Behind the doors of a nitrogen cabinet runs a fixed frame that the door seals press on. This part is its upright member at the hinge side: four per cabinet, 800 a year.

Measure from the side wall's inner face and from the sealing plane.

- It closes the gap between the side wall and the opening, gas-tight, over a height of 790 mm between the frame's horizontal members.
- The door's foam seal lands on it from 33 to 42 mm off the wall and presses with 63 N per metre. The landing must be flat.
- Shelves slide out past it; their edge runs 46 mm off the wall.
- Slotted shelf strips begin 35.5 mm behind the sealing plane.

It sees dry gas inside, room air and isopropanol outside.

The seal and the shelf leave little choice of width: at least 44 mm to carry the foam, as the bend's outer radius takes the last 2 mm of the flat, and less than 46 mm to let the shelf by. I take 44 mm. The shelf has 2 mm to spare, but the foam has none: it ends where the bend begins. Foam that sits 1 mm too far in meets a fall of 0.3 mm there, which its 2.5 mm of squeeze takes up.

The section is a plain channel of 1.0 mm 304 stainless, its web forward as the sealing face. Two 20 mm legs point back. One lies against the side wall, where it is spot welded and the lap is sealed with epoxy, since spot welds alone would leak. The other stiffens the free edge next to the seal and turns the sheet's cut edge back, away from hands and boxes going in. Coming out, they can catch on it, so this edge must be deburred. The legs end 15.5 mm short of the shelf strips.

The whole 790 mm length sees only 63 x 0.79 = 50 N from the foam, so a thicker gauge would add mass for nothing.

It is laser cut, deburred, bent twice and brushed. Both ends are square and the section is symmetrical, so one part serves all four places. The foam runs on across both end joints, where the bent edges of the horizontal members leave a groove up to 2 mm deep, so these joints are welded shut and dressed flush.

The part in OpenSCAD (millimetres):

```openscad
// Stile, lying on its sealing face.
//
// The sealing plane is z = 0 and +z points back into the cabinet. The length runs
// along x, centred. The side wall's inner face is at y = 22 for a right-hand stile
// and at y = -22 for a left-hand one.

$fn = 96;

HEIGHT = 1900;
BASE = 100;
PLINTH = 25;
FASCIA = 45;
SHEET = 1;
FRAME_D = 20;
STILE = 44;
SILL = 30;
CROSS_RAIL = 90;
FLOOR_Z = BASE + PLINTH;
COVER_Z = HEIGHT - FASCIA;
RAIL_Z = (FLOOR_Z + COVER_Z) / 2;
OPENING_H = RAIL_Z - CROSS_RAIL / 2 - FLOOR_Z - SILL;

length = OPENING_H;
eps = 0.01;

// Rectangle standing on y = 0, with its two bottom corners rounded.
module section(width, depth, r) {
    hull() {
        for (side = [-1, 1])
            translate([side * (width / 2 - r), r])
                circle(r);
        translate([-width / 2, r])
            square([width, depth - r]);
    }
}

module inside() {
    translate([0, SHEET])
        section(STILE - 2 * SHEET, FRAME_D - SHEET + eps, SHEET);
}

rotate([90, 0, 90])
    linear_extrude(length, center = true)
        difference() {
            section(STILE, FRAME_D, 2 * SHEET);
            inside();
        }
```
